This is the body of a throwaway culture dish: it holds up to 10 ml of gel, poured at 50 °C and viewed through the floor, and is sterilised by radiation. Holders fix its outside at 54 mm across and 13 mm high, and at least 17 cm² of flat floor must stay clear. A loose lid rests on the rim on three radial ribs, whose crests run 24.8 to 27.9 mm from the lid's axis; they bring down 1.5 N, and the lid can shift 0.96 mm sideways. Its mouth, 56.4 mm inside and rounded R0.5, may arrive 1.5 mm off centre. Underneath, the dish stands on a bench or inside a ring on the next lid, 54.05 mm across at its base, 0.7 mm high, flaring 10°, with a 0.2 mm root radius. We need 10 million a year, under 4 g each, from tools without slides and with no trimming.

Clear polystyrene, injection moulded, gives the window, takes the radiation and needs no trimming. Floor and wall are about 0.8 mm thick, which makes 3.5 g; 1.0 mm would pass 4 g.

The inside has 1.5° of draft to leave the core, the outside 0.5°. Two outside steps of 0.1 mm cancel the thickening this would cause, and both widen upward, so the mould pulls straight.

The rim is 0.8 mm wide with R0.25 edges. They leave a 0.3 mm flat that stays under the lid's ribs at any shift, and they help steer a lid that arrives off centre.

A foot ring 0.6 mm high keeps the floor off the bench. At 53.4 mm across it has 0.37 mm a side inside the ring below, and its R0.2 edge matches that ring's root.

The gate is a 1 mm pip against the foot's inside, 0.4 mm above the sole. The circle inside it is 19.4 cm². A relief in the foot's inner flank makes room for the steel round the gate.

CAD program (OpenSCAD, mm):

```openscad
// Dish.

$fn = 96;

PANEL = 0.8;  // thickness of the floor
CORNER_R = 0.3;  // inside corners
EDGE_R = 0.2;  // both edges of the foot's sole
ROOT_R = 0.2;  // the foot's root, inside
RING_DRAFT = 10;  // the foot's inner flank and the relief cut from it
PIP_D = 1.0;
PIP_DRAFT = 2;
PIP_SUNK = 0.4;  // above the foot's sole, so that nothing stands on the gate's stub
DISH_D = 54.0;
DISH_H = 13.0;
DISH_DRAFT = 0.5;
BORE_DRAFT = 1.5;  // makes up for the steps outside, so that the wall stays even
RIM_W = 0.8;
RIM_R = 0.25;  // both edges of the rim
BAND_H = 1.2;  // band under the rim
STEP = 0.1;  // the outside steps in under the band and again at STEP_Z
STEP_Z = 6.0;
FOOT_W = 0.8;
FOOT_H = 0.6;
RELIEF_D = 1.5;  // in the foot's inner flank, for the steel round the gate
DISH_R = DISH_D / 2;
FLOOR_Z = FOOT_H + PANEL;
eps = 0.01;

// Radius of the dish's drafted wall at height z, inset from the rim's outside.
function wall_r(z, inset = 0, draft = DISH_DRAFT) =
    DISH_R - inset - (DISH_H - z) * tan(draft);

FOOT_R = wall_r(0, 2 * STEP);
DISH_GATE = [FOOT_R - FOOT_W - PIP_D / 2, 0, PIP_SUNK];
band_z = DISH_H - BAND_H;

// Points of the arc of radius r that rounds corner p between its neighbours a and b.
function arc(a, p, b, r, steps = 12) =
    let (u = (a - p) / norm(a - p),
         v = (b - p) / norm(b - p),
         half = acos(u * v) / 2,
         c = p + (u + v) / norm(u + v) * r / sin(half),
         t = p + u * r / tan(half) - c,
         start = atan2(t[1], t[0]),
         sweep = (180 - 2 * half) * sign(cross(-u, v)))
    [for (i = [0:steps]) c + r * [cos(start + sweep * i / steps), sin(start + sweep * i / steps)]];

// Polygon from corners [x, y, radius].
module rounded_polygon(corners) {
    n = len(corners);
    xy = [for (c = corners) [c[0], c[1]]];
    polygon([for (i = [0:n - 1])
        each corners[i][2] == 0
            ? [xy[i]]
            : arc(xy[(i + n - 1) % n], xy[i], xy[(i + 1) % n], corners[i][2])]);
}

module section() {
    rounded_polygon([
        [0, FOOT_H, 0],
        [FOOT_R - FOOT_W - FOOT_H * tan(RING_DRAFT), FOOT_H, ROOT_R],
        [FOOT_R - FOOT_W, 0, EDGE_R],
        [FOOT_R, 0, EDGE_R],
        [wall_r(STEP_Z - STEP, 2 * STEP), STEP_Z - STEP, 0],
        [wall_r(STEP_Z, STEP), STEP_Z, 0],
        [wall_r(band_z - STEP, STEP), band_z - STEP, 0],
        [wall_r(band_z), band_z, 0],
        [DISH_R, DISH_H, RIM_R],
        [DISH_R - RIM_W, DISH_H, RIM_R],
        [wall_r(FLOOR_Z, RIM_W, BORE_DRAFT), FLOOR_Z, CORNER_R],
        [0, FLOOR_Z, 0]
    ]);
}

module dish() {
    difference() {
        rotate_extrude($fn = 360) section();
        // Relief round the gate: the foot's sole and outside run on unbroken
        translate([DISH_GATE[0], DISH_GATE[1], -eps])
            cylinder(h = PIP_SUNK + eps,
                     r1 = RELIEF_D / 2 + (PIP_SUNK + eps) * tan(RING_DRAFT),
                     r2 = RELIEF_D / 2);
    }
    // Gate pip, against the inside of the foot
    pip_h = FOOT_H - PIP_SUNK + eps;
    translate(DISH_GATE)
        cylinder(h = pip_h, r1 = PIP_D / 2, r2 = PIP_D / 2 + pip_h * tan(PIP_DRAFT));
}

dish();
```
